- Presses two coil springs together inside a robot's balancer when its rod is pulled.
- Datum: the face on which the outer spring rests; plus is toward the springs.
- Tube: honed bore of 184 mm. A bought PTFE guide strip, 15 mm wide and 1.5 mm thick, is to keep steel off steel.
- Outer spring: 140 mm inside, 178 mm outside. The inner spring sits on a plastic guide with a bore of 88 mm, which this part must centre.
- Rod: 50 mm in diameter, coming from the plus side, with an M16 thread in its end.
- On the minus side a bolt head comes as near as 32 mm.
- Force: 3.3 to 16.3 kN in each cycle, 19.5 kN at most.
- Air must pass freely. 500 a year.

All the force goes from the spring face to the rod through one M16 screw. As the force pulses in each cycle, the screw is tightened to 80 kN (about 210 N m), four times the highest load, and the joint stays shut. That puts 80,000 / 157 = 510 MPa in the screw, which must be of class 8.8 or better, and 80,000 / 212 = 377 MPa under its head. C45 bears that, and a round piece like this is turned from bar and blackened.

The disc is 183 mm in diameter and 22 mm thick. It clears the tube by 0.5 mm all round, and the strip in its 15.2 mm groove stands proud and does the sliding.

On the spring side a spigot of 88.09 mm, 10 mm high, holds the plastic guide by a light press fit. A recess in it, 50.1 mm wide and 6 mm deep, centres the rod. The screw's head sinks 12 mm into the other face and stands out by 4 mm, so the whole takes 26 of the 32 mm there.

Six holes of 12 mm lie between the rod and the spigot's edge. Air passes through them, inside the guide.

CAD program (FreeCAD, mm):

```python
"""Piston. z = 0 is the face into which the screw's head sinks; the brief's datum, the spring face, is at z = 22, and plus is +z."""

import math
import FreeCAD as App
import Part
from FreeCAD import Vector


def polar(radius, angle):
    return (radius * math.cos(math.radians(angle)), radius * math.sin(math.radians(angle)))


def circle_of(count, d):
    return [polar(d / 2, 360 * k / count) for k in range(count)]


CLEAR = {4: 4.5, 5: 5.5, 6: 6.6, 8: 9, 10: 11, 12: 13.5, 16: 17.5, 20: 21, 24: 26}
PRESS = 0.045
LEAD = 0.8
CAN_D = 194
CAN_WALL = 5
CAN_BORE = CAN_D - 2 * CAN_WALL
SPRING_GUIDE_BORE = 88
PISTON_T = 22
PISTON_ROD_D = 50
GUIDE_BAND = (CAN_BORE - 0.3, CAN_BORE - 3.3, 3.5, 18.5)
PISTON_GROOVE = (GUIDE_BAND[1], GUIDE_BAND[2] - 0.1, GUIDE_BAND[3] + 0.1)
PISTON = [(CAN_BORE - 1, 0, PISTON_T), (SPRING_GUIDE_BORE + 2 * PRESS, PISTON_T, 32)]
PISTON_SCREW_SEAT, PISTON_ROD_SEAT, PISTON_VENTS = 12, 26, circle_of(6, 69)


def turned(profile):
    """A body of revolution about z from (radius, z)."""
    points = [Vector(r, 0, z) for r, z in profile]
    face = Part.Face(Part.makePolygon(points + points[:1]))
    return face.revolve(Vector(0, 0, 0), Vector(0, 0, 1), 360)


def stepped(steps):
    """The (radius, z) profile of a stepped shaft, with a lead-in on each outer corner."""
    profile = []
    for before, (d, z0, z1), after in zip([(0,), *steps], steps, [*steps[1:], (0,)]):
        r = d / 2
        profile += [(r - LEAD, z0), (r, z0 + LEAD)] if d - before[0] > 2 * LEAD else [(r, z0)]
        profile += [(r, z1 - LEAD), (r - LEAD, z1)] if d - after[0] > 2 * LEAD else [(r, z1)]
    return profile


def tube(outside, inside, z0, z1):
    return turned([(inside / 2, z0), (outside / 2, z0), (outside / 2, z1), (inside / 2, z1)])


top = PISTON[-1][2]
piston = turned([(0, 0), *stepped(PISTON), (0, top)])

# screw hole
piston = piston.cut(Part.makeCylinder(CLEAR[16] / 2, top))

# rod seat, with its lead-in
rod_r = (PISTON_ROD_D + 0.1) / 2
piston = piston.cut(turned([(0, PISTON_ROD_SEAT), (rod_r, PISTON_ROD_SEAT), (rod_r, top - LEAD), (rod_r + LEAD, top), (0, top)]))

# screw seat
piston = piston.cut(Part.makeCylinder(26 / 2, PISTON_SCREW_SEAT))

# vents
for x, y in PISTON_VENTS:
    piston = piston.cut(Part.makeCylinder(12 / 2, top, Vector(x, y, 0)))

# groove for the guide band
piston = piston.cut(tube(CAN_BORE, *PISTON_GROOVE))

result = piston
Part.show(result)
```
